In the robot arm's two largest joints, this piece carries the gear's output to the next housing. Heights are from that housing's end face, positive toward the gear.

- Next housing: socket 135 mm in diameter, 14 mm deep, with twelve radial M5 countersunk screws at −7.
- Gear: the turning ring's face is at +6, with a 52 mm bore, eight M6 threads on a 90 mm circle and a 4 mm dowel on the same circle. Round it, from 108 mm diameter outward, stands a fixed ring with its face also at +6. It must not be touched. Nor must this joint's own housing, which surrounds the flange from +1 on with a bore of 140 mm.
- A cable tube, 22 mm outside, is bonded in on the axis from +1 and passes through the gear.

Torque is 330 N m, 430 at peak. The gear's grease must stay in. Screws must be reachable from the socket side. 80 a year.

Two screw rings must each carry 430 N m. Eight M6 at roughly 9 kN preload hold 8 × 9,000 × 0.15 × 0.045 = 486 N m by friction. The twelve radial M5 take 430 / 0.0675 / 12 = 530 N each. Their threads sit in a wall only 9 mm thick and are undone for service, so I choose 7075-T6.

Everything that must run true is round, so the flange is turned from bar and then drilled. The spigot is 134.9 mm in diameter, 0.05 mm free a side. An 8 mm web joins it to the gear. Outside 106 mm diameter the face steps back by 0.6 mm, which clears the fixed ring.

A 7 mm pilot centres the flange in the gear's bore. Its groove leaves 1.5 mm for a 2 mm O-ring, a squeeze of a quarter. The pilot also gives the cable tube 12 mm of bond length.

The model, in CadQuery:

```python
"""Large output flange."""

import math
import cadquery as cq

socket_r, spigot_wall, band = 67.5, 9, 14
coupling = (5, 12)                      # screws: size, count
face, bearing_r, race_r = 6, 70, 54
flange_screws, flange_circle, flange_floor, pilot_r = (6, 8), 45, -2, 26
tube_r = 11
SLIP = 0.05
BOND = 0.03
LEAD_IN = 0.5
PILOT_LENGTH = 7
ORING_DEPTH = 1.5
ORING_GROOVE = 2.7
TUBE_WALL = 1
TUBE_START = 1
FLANGE_DOWEL = 4
CLEAR = {3: 3.4, 4: 4.5, 5: 5.5, 6: 6.6, 8: 9, 10: 11}


def chamfered(points):
    """A closed outline in which a corner (u, v, c) is cut back by c."""
    out = []
    for k, p in enumerate(points):
        if len(p) == 2:
            out.append(p)
            continue
        for q in (points[k - 1], points[(k + 1) % len(points)]):
            share = p[2] / math.dist(p[:2], q[:2])
            out.append((p[0] + (q[0] - p[0]) * share, p[1] + (q[1] - p[1]) * share))
    return out


def turned(points):
    """Revolves a half section of (r, z) about z."""
    return cq.Workplane("XZ").polyline(chamfered(points)).close().revolve(360, (0, 0, 0), (0, 1, 0))


def ring(r0, r1, z0, z1):
    return [(r0, z0), (r1, z0), (r1, z1), (r0, z1)]


def spigot():
    """Outside of a spigot, from its inner edge to the shoulder on which the socket seats."""
    end, r = 0.5 - band, socket_r - SLIP
    return [(socket_r - spigot_wall, end, 0.3), (r, end, LEAD_IN), (r, 0)]


def output_flange_profile():
    collar_r, bore_r = bearing_r - 0.5, tube_r - TUBE_WALL
    return [
        *spigot(),
        (collar_r, 0),
        (collar_r, face - 0.6, 0.3),
        (race_r - 1, face - 0.6),
        (race_r - 1, face),
        (pilot_r - SLIP, face),
        (pilot_r - SLIP, face + PILOT_LENGTH, LEAD_IN),
        (tube_r + BOND, face + PILOT_LENGTH, LEAD_IN),
        (tube_r + BOND, TUBE_START),
        (bore_r, TUBE_START),
        (bore_r, flange_floor, 1),
        (socket_r - spigot_wall, flange_floor),
    ]


# O-ring groove in the pilot
root = pilot_r - ORING_DEPTH
z0 = face + (PILOT_LENGTH - ORING_GROOVE) / 2
z1 = z0 + ORING_GROOVE

flange = turned(output_flange_profile()).cut(turned(ring(root, pilot_r + 1, z0, z1)))

# Flange screws and dowel
d, count = flange_screws
top = cq.Workplane("XY", origin=(0, 0, face))
flange = (
    flange.copyWorkplane(top)
    .polarArray(flange_circle, 180 / count, 360, count)
    .hole(CLEAR[d])
)
flange = flange.copyWorkplane(top).pushPoints([(flange_circle, 0)]).hole(FLANGE_DOWEL)

# Radial coupling screws through the spigot wall
d, count = coupling
drill = (
    cq.Workplane("YZ", origin=(socket_r - spigot_wall - 0.5, 0, -band / 2))
    .circle(d / 2)
    .extrude(spigot_wall + 0.8)
)
for k in range(count):
    flange = flange.cut(drill.rotate((0, 0, 0), (0, 0, 1), (180 + 360 * k) / count))

result = flange
```
